We need the rear half of a toy robot's hips, 100,000 a year. It ties the legs to the waist. Datum: floor under the waist, x left, y back, z up, mm.

The front half meets it at y = -11. Its 4.6 mm screw bosses end at y = -13 at (x ±22, z 121.5) and at y = -9.5 at (0, 124.4). A 1.5 mm deck lies on top at z = 143; its two pillars end in round 4.4 mm noses and take screws at (±10.7, 138.2), joint at y = 22. All screws are 2.3 x 8, driven from behind. A gear tray inside, 44.6 wide and topping out at z = 141.2, must not lift.

Each thigh enters a 15.1 mm wide knee socket leaning 7 degrees. There a screw at (±23, 96) clamps it between y = -5.1 and -3.6. Six leads per leg pass through to an 8 mm wide notch at the deck's rear, which needs closing from behind.

Worst load: 50 N forwards at z = 190, legs held.

The part joins five screw points, two knees and a gear tray, and has to stay hollow for the leads. I mould it in ABS as a 1.5 mm shell drawn straight back, so every screw well lies along the pull.

- Each well is 7 mm across and sockets 1 mm over its boss or pillar. The joint is located before the screw pulls, and the head is sunk.
- The top wall is left as a lip round the gearbox opening. It lies at most 0.3 mm above the tray's rim and keeps the tray down.
- The thighs end in hollow spigots 14.8 mm wide. Their 1.5 mm back wall fills the knee's clamp, and their open ends pass the leads.
- A 4 mm web stands under the middle well.
- A tongue 7.7 mm wide rises to z = 144.5 and closes the deck's notch.

The load puts 50 x 68.5 = 3,400 N mm on the hip screws. With screws alone I expect the seam to yield at 17 to 22 N, less than half of the load. So the whole seam, thighs and spigots included, is cemented as well as screwed. Both halves are ABS, which a solvent cement welds. The screws, and at the spigots the knee sockets, hold the seam shut while it sets. Each spigot is then a closed box 14.8 mm square with 1.5 mm walls, section modulus 320 mm3, or 240 mm3 where the knee screw's holes pierce it, 5 mm in front and 2.6 mm behind. Taken down to the knee screws, the load gives 50 x 94 / 2 = 2,350 N mm per leg, or about 10 N/mm2 at those holes, where ABS yields near 40. The cement is worked hardest in the knee socket, whose mouth lies 17 mm above the screw. There the load gives 50 x 77 / 2 = 1,925 N mm, which the two halves of the box take as a push and a pull 12 mm apart, 160 N each. These cross the seam on two 1.5 mm walls over those 17 mm, at 160 / 51 = 3.1 N/mm2. Cemented ABS holds 5 or more in shear, so the seam carries the 50 N. The price is that the gearbox can't be opened again.

The part in CadQuery (millimetres):

```python
"""Pelvis back."""

import math
from functools import cache
from itertools import combinations
import cadquery as cq

WALL = 1.5
FINE_DRAFT = 0.6
PLAY = 0.15
SCREW_CLEAR = 2.6
BOSS = 4.6
WELL = 7.0
WELL_BORE = 4.8
SPIGOT = 1.0
LEG_Y = -11
KNEE_X = 23
KNEE_Z = 96
SPLAY = 7
THIGH_SPIGOT, SPIGOT_END = 7.4, -7  # half width, and end below the knee's centre
BELT_Z, DECK_Z = 143, 144.5
PELVIS_SEAM = [(24, BELT_Z), (24, 125), (6, 119)]
PELVIS_BACK = [(23.3, 18, BELT_Z), (15, 27, BELT_Z), (15, 27, 127), (23.3, 18, 125.5), (6, 24, 119.5)]
THIGH_SEAM = [(9, 128), (21, 136), (31.5, 124.5), (31.3, 115.3), (29.5, 114.7), (11.7, 112.6), (9.5, 116)]
THIGH_BACK = [(22, 3, 132), (14, 3, 129), (26, 1.5, 118), (15, 1.5, 117), (31, -3, 124), (31, -4, 116), (27, -2, 114.4), (14, -2, 113)]
PELVIS_SCREWS = [((22, 121.5), -13), ((-22, 121.5), -13), ((0, 124.4), -9.5)]
DECK_SCREWS = [((s * 10.7, 138.2), 22) for s in (1, -1)]  # from the pelvis into pillars under the deck
PELVIS_MOUTH = [(15, -21), (20.3, -16), (20.5, LEG_Y), (20.1, 15), (13, 23.2)]
TRAY_TOP = 141.2
WIRE_NOTCH = (4, 15.3)

SHIN = cq.Location((KNEE_X, 0, KNEE_Z), (0, -SPLAY, 0))


def flipped(points):
    return [(-p[0], *p[1:]) for p in points]


def both(points):
    """Half of an outline or of a set of corners, completed by its mirror image."""
    return [*points, *(p for p in flipped(points)[::-1] if p[0])]


def rectangle(x0, x1, y0, y1):
    return [(x0, y0), (x1, y0), (x1, y1), (x0, y1)]


def dot(a, b):
    return a[0] * b[0] + a[1] * b[1] + a[2] * b[2]


def cross(a, b):
    return a[1] * b[2] - a[2] * b[1], a[2] * b[0] - a[0] * b[2], a[0] * b[1] - a[1] * b[0]


def sewn(polygons):
    faces = [cq.Face.makeFromWires(cq.Wire.makePolygon(p, close=True)) for p in polygons]
    return cq.Solid.makeSolid(cq.Shell.makeShell(faces)).fix()


@cache
def facet_planes(corners):
    """Normal and distance of each facet of the convex body that the corners span."""
    found = {}
    for a, b, c in combinations(corners, 3):
        n = cross([q - p for p, q in zip(a, b)], [q - p for p, q in zip(a, c)])
        if (size := math.hypot(*n)) > 1e-6:
            for n in ([v / size for v in n], [-v / size for v in n]):
                if all(dot(n, p) < dot(n, a) + 1e-7 for p in corners):
                    found[tuple(round(v, 5) + 0 for v in n)] = (n, dot(n, a))
    return list(found.values())


def polyhedron(planes):
    """The convex body behind all the planes."""
    polygons = []
    for n, d in planes:
        u = cq.Plane((0, 0, 0), None, tuple(n)).xDir.toTuple()
        ring = [[d * c + 900 * (i * p + j * q) for c, p, q in zip(n, u, cross(n, u))] for i, j in rectangle(-1, 1, -1, 1)]
        for m, e in planes:
            if m is not n:
                past, kept = [dot(m, p) - e for p in ring], []
                for p, q, s, t in zip(ring, ring[1:] + ring[:1], past, past[1:] + past[:1]):
                    kept += [p] * (s <= 0) + ([[a + (b - a) * s / (s - t) for a, b in zip(p, q)]] if s * t < 0 else [])
                ring = kept
        ring = [tuple(p) for p, q in zip(ring, ring[1:] + ring[:1]) if math.dist(p, q) > 1e-6]
        polygons += [ring] * (len(ring) > 2)
    return sewn(polygons)


def crown(corners, base, wall=0.0, draft=FINE_DRAFT):
    """A faceted dome through the corners that stands, with draft, on the plane at y = base. With wall: the room inside it."""
    lean = math.radians(draft)
    planes = []
    for n, d in facet_planes(tuple({*corners, *((x, base, z) for x, _, z in corners)})):
        if n[1] > math.sin(lean):
            planes.append((n, d - wall))
        elif n[1] > -0.5:
            size = math.hypot(n[0], n[2])
            side = (n[0] / size, 0, n[2] / size)
            n = (side[0] * math.cos(lean), math.sin(lean), side[2] * math.cos(lean))
            if all(dot(n, m) < 1 - 1e-10 for m, _ in planes):
                planes.append((n, max(dot(side, p) for p in corners) * math.cos(lean) + base * math.sin(lean) - wall))
    return polyhedron([*planes, ((0, -1, 0), -base + (wall > 0))])


def inset(outline, by):
    turn = math.copysign(1, sum(p[0] * q[1] - p[1] * q[0] for p, q in zip(outline, outline[1:] + outline[:1])))
    normals = [(turn * (p[1] - q[1]) / math.dist(p, q), turn * (q[0] - p[0]) / math.dist(p, q)) for p, q in zip(outline, outline[1:] + outline[:1])]
    return [tuple(v + by * (a + b) / (1 + m[0] * n[0] + m[1] * n[1]) for v, a, b in zip(p, m, n)) for p, m, n in zip(outline, normals[-1:] + normals, normals)]


def seam(outline, y):
    return [(x, y, z) for x, z in outline]


def prism(outline, start, end, draft=FINE_DRAFT):
    """An outline extruded along y from start to end; it narrows by the draft, or widens if that is negative."""
    low = seam(outline, start)
    high = seam(inset(outline, abs(end - start) * math.tan(math.radians(draft))), end)
    return sewn([low, high, *([low[i - 1], low[i], high[i], high[i - 1]] for i in range(len(low)))])


def post(at, start, end, d, draft=FINE_DRAFT):
    """A round post along y, d across at start, which narrows by the draft."""
    length = abs(end - start)
    base, way = cq.Vector(at[0], start, at[1]), cq.Vector(0, math.copysign(1, end - start), 0)
    if not draft:
        return cq.Solid.makeCylinder(d / 2, length, base, way)
    return cq.Solid.makeCone(d / 2, d / 2 - length * math.tan(math.radians(draft)), length, base, way)


def lead_in(at, mouth, d, size):
    """The chamfer at the mouth of a bore."""
    return post(at, mouth, mouth + size, d + 2 * size, 45)


def group(solids):
    return cq.Workplane("XY").newObject(list(solids))


def wells(screws, length=70):
    return [post(at, meet - SPIGOT, meet + length, WELL, -FINE_DRAFT) for at, meet in screws]


def well_bores(screws, length=70):
    """The socket that locates the boss, with its lead-in, the hole for the shank and the bore that sinks the head."""
    bores = []
    for at, meet in screws:
        bores += [
            post(at, meet, meet - 25, BOSS + 2 * PLAY, -FINE_DRAFT),
            lead_in(at, meet - SPIGOT, BOSS + 2 * PLAY, 0.3),
            post(at, meet - 1, meet + 3, SCREW_CLEAR, 0),
            post(at, meet + WALL, meet + length, WELL_BORE, -FINE_DRAFT),
        ]
    return bores


def shin_corners(half):
    return [(SHIN * cq.Location(p)).toTuple()[0] for p in both(half)]


def paired(corner_sets):
    return [c for left in corner_sets for c in (left, flipped(left))]


def pelvis_skin(wall=0.0):
    spigot = shin_corners([(THIGH_SPIGOT, LEG_Y + THIGH_SPIGOT, z) for z in (SPIGOT_END, 26)])
    legs = paired([seam(THIGH_SEAM, LEG_Y) + THIGH_BACK, spigot])
    return group(crown(c, LEG_Y, wall) for c in (both(seam(PELVIS_SEAM, LEG_Y) + PELVIS_BACK), *legs)).combine()


def pelvis_room():
    """It is open at the top for the punch gearbox."""
    mouth = (
        cq.Workplane("XY", origin=(0, 0, TRAY_TOP - 1))
        .polyline(both(PELVIS_MOUTH))
        .close()
        .extrude(BELT_Z - TRAY_TOP + 2)
    )
    return pelvis_skin(WALL).union(mouth)


def thigh_openings():
    """The thighs' ends take the knee screws and let the wires through."""
    bore = THIGH_SPIGOT - WALL - 0.3
    thigh = [
        prism(rectangle(-bore, bore, SPIGOT_END - 1, SPIGOT_END + 2), LEG_Y, LEG_Y + bore, 2),
        post((0, 0), LEG_Y + 4, LEG_Y + 9, SCREW_CLEAR, 0),
    ]
    left = [s.moved(SHIN) for s in thigh]
    return [*left, *(s.mirror("YZ") for s in left)]


# The whole seam at LEG_Y, thighs and spigots included, is cemented to the front half as well as screwed
hips, others = PELVIS_SCREWS[:2], PELVIS_SCREWS[2:] + DECK_SCREWS
(_, z), meet = others[0]
web = prism(rectangle(-2, 2, 115, z - 1), meet - SPIGOT, 40, -FINE_DRAFT)
hollow = pelvis_room().cut(group([*wells(hips, 18), *wells(others), web]))

# The hips' wells stand out past the parting
stubs = [post(at, y - SPIGOT, LEG_Y, WELL, -FINE_DRAFT) for at, y in hips]

# A tongue closes the deck's notch behind the leads
tongue = prism(rectangle(PLAY - WIRE_NOTCH[0], WIRE_NOTCH[0] - PLAY, BELT_Z - 1, DECK_Z), PELVIS_MOUTH[-1][1], PELVIS_BACK[1][1])

result = (
    pelvis_skin()
    .cut(hollow)
    .union(group(stubs))
    .cut(group([*well_bores(hips, 18), *well_bores(others), *thigh_openings()]))
    .union(group([tongue]))
)
```
